Six glass separating funnels hang in a row from this piece, which stands out from the 800 mm wide PP front panel of a laboratory extractor and carries 10 kg in all. From the panel's face and centre line, the funnel axes lie 95 mm forward at ±65, ±195 and ±325 mm; each funnel sits in a PP ring with a collar 99.8 mm across and 25 mm deep under a 118 mm flange, and its stem must be able to leave to the front through the ring's 32 mm gap. Five M5 screws come through the panel at 0, ±130 and ±260 mm, 12.5 mm below the top face, and reach 13 mm beyond it; PP gussets stand below at the same places and at both ends. Solvent and water drip on it, and 120 are made a year.

PP plate 25 mm thick matches the rings' collars and welds to the panel, gussets and rings. It also leaves room for M5 threads in the rear edge.

The outline is 800 × 165 mm. Each 100 mm seat gives its collar 0.2 mm of play and opens to the front through a 32 mm slot, in line with the ring's gap. Behind the seats 45 mm of plate runs unbroken along the panel. Between neighbouring seats 30 mm remains, and the gussets stand under those lands, so the slots don't leave long unsupported arms.

The whole outline is routed in one set-up. The five blind threads, 16 mm deep for 13 mm of screw, are then drilled and tapped in a jig. The front corners are rounded to 3 mm.

The part in FreeCAD (millimetres):

```python
"""Shelf."""

import math

import FreeCAD as App
import Part
from FreeCAD import Vector

STATIONS, PITCH = 6, 130
STATION_X = [(k - (STATIONS - 1) / 2) * PITCH for k in range(STATIONS)]
BAY_X = [x + PITCH / 2 for x in STATION_X[:-1]]  # midway between stations
FUNNEL_Y = -95  # axis of funnels, caps and cups
M5 = (5, 0.8)
WIDTH = 800
SHELF_D = 165
SHELF_T = 25
SHELF_R = 3
SHELF_SCREW_IN = 16
SEAT_D, SLOT_W = 100, 32


def bore(shape, d, depth, at, way):
    """A flat-bottomed hole, from a point into the shape."""
    return shape.cut(Part.makeCylinder(d / 2, depth, at, way))


def tapped(shape, thread, depth, at, way):
    """A blind thread, with its core hole two pitches deeper."""
    d, pitch = thread
    shape = bore(shape, d, depth, at, way)
    return bore(shape, d - pitch, depth + 2 * pitch, at, way)


def shelf_outline():
    r, half = SEAT_D / 2, SLOT_W / 2
    mouth_y = FUNNEL_Y - math.sqrt(r**2 - half**2)  # where slot meets seat
    first = Vector(-WIDTH / 2, -SHELF_D, 0)
    edges = []
    start = first
    for x in STATION_X:
        a = Vector(x - half, -SHELF_D, 0)
        b = Vector(x - half, mouth_y, 0)
        c = Vector(x + half, mouth_y, 0)
        d = Vector(x + half, -SHELF_D, 0)
        edges += [
            Part.LineSegment(start, a).toShape(),
            Part.LineSegment(a, b).toShape(),
            Part.Arc(b, Vector(x, FUNNEL_Y + r, 0), c).toShape(),
            Part.LineSegment(c, d).toShape(),
        ]
        start = d
    for end in (
        Vector(WIDTH / 2, -SHELF_D, 0),
        Vector(WIDTH / 2, 0, 0),
        Vector(-WIDTH / 2, 0, 0),
        first,
    ):
        edges.append(Part.LineSegment(start, end).toShape())
        start = end
    return Part.Face(Part.Wire(edges))


shelf = shelf_outline().extrude(Vector(0, 0, SHELF_T))
front_corners = [
    e
    for e in shelf.Edges
    if abs(e.CenterOfMass.y + SHELF_D) < 1e-4 and abs(e.CenterOfMass.z - SHELF_T / 2) < 1e-4
]
shelf = shelf.makeFillet(SHELF_R, front_corners)
for x in BAY_X:
    shelf = tapped(shelf, M5, SHELF_SCREW_IN, Vector(x, 0, SHELF_T / 2), Vector(0, -1, 0))

result = shelf
Part.show(result)
```
